A robot's tool end shows its status by a glowing band all the way round, and you have the band. Each of 300 arms a year needs one.

It sits in a groove that forms when two aluminium pieces are screwed together. The groove's floor is 70 mm across and it is 5.3 mm high; the metal on both sides is 74.8 mm across, less at five flats on the upper side. The wrist joint, which begins 32 mm above the groove, is up to 83.4 mm across. The two pieces must seat on each other, metal on metal, since the gripper's load of 5 kg passes through them. The band carries none of it.

Light comes out of the groove's floor from six points of 2.5 mm, evenly spaced, centred 2 mm from the upper side. Operators should see the glow from any side, also when looking along the arm. Coolant mist must not get in past the band; clear silicone may be used as bedding. Expect knocks from workpieces.

The groove closes only at assembly, so the band can be one unbroken ring, slipped over the neck before the second piece goes on. At 300 a year I turn it from coloured polycarbonate tube, which needs no mould and takes knocks better than acrylic. The tube must be a milky, light-diffusing grade: through a clear one the six points would show as six spots, 37 mm apart. Even so the band is brightest over the points; how well it glows between them is to be seen on the first ring.

It is 5.1 mm high in the 5.3 mm groove. That 0.2 mm matters: a ring of full height could hold the two metal pieces apart. The silicone fills the gap and seals it.

The bore is 70.2 mm, 0.1 mm clear of the neck a side. Outside it is 77.6 mm across, so it stands at least 1.4 mm proud of the metal beside it and its edge can be seen from the tool's side when looking along the arm. It will therefore meet a knock first, and both outer corners have a 0.5 mm chamfer. Straight from behind, the wider wrist joint hides it; the near edge shows once the line of sight leans about 3°. A ring wide enough to show there too would have to stand more than 4.3 mm proud, in the way of every workpiece, so I leave that one view unmet.

The model, in CadQuery:

```python
"""Tool ring. z = 0 lies 31 mm above the groove's upper side."""

import cadquery as cq

LEAD = 0.5  # chamfers of the two outer corners
TOOL_RING_R, TOOL_RING_Z, TOOL_RING_HEIGHT, TOOL_NECK_R = 38.8, -31, 5.3, 35
TOOL_RING_PLAY = 0.2  # the ring is this much shorter than its groove, so that the flange seats on the body; it is bedded in clear neutral silicone

bore, low, high = TOOL_NECK_R + 0.1, TOOL_RING_Z - TOOL_RING_HEIGHT, TOOL_RING_Z - TOOL_RING_PLAY
ring = (
    cq.Workplane("XY", origin=(0, 0, low))
    .circle(TOOL_RING_R)
    .extrude(high - low)
    .edges("%CIRCLE")
    .chamfer(LEAD)
    .faces(">Z")
    .workplane()
    .hole(2 * bore)
)

result = ring
```
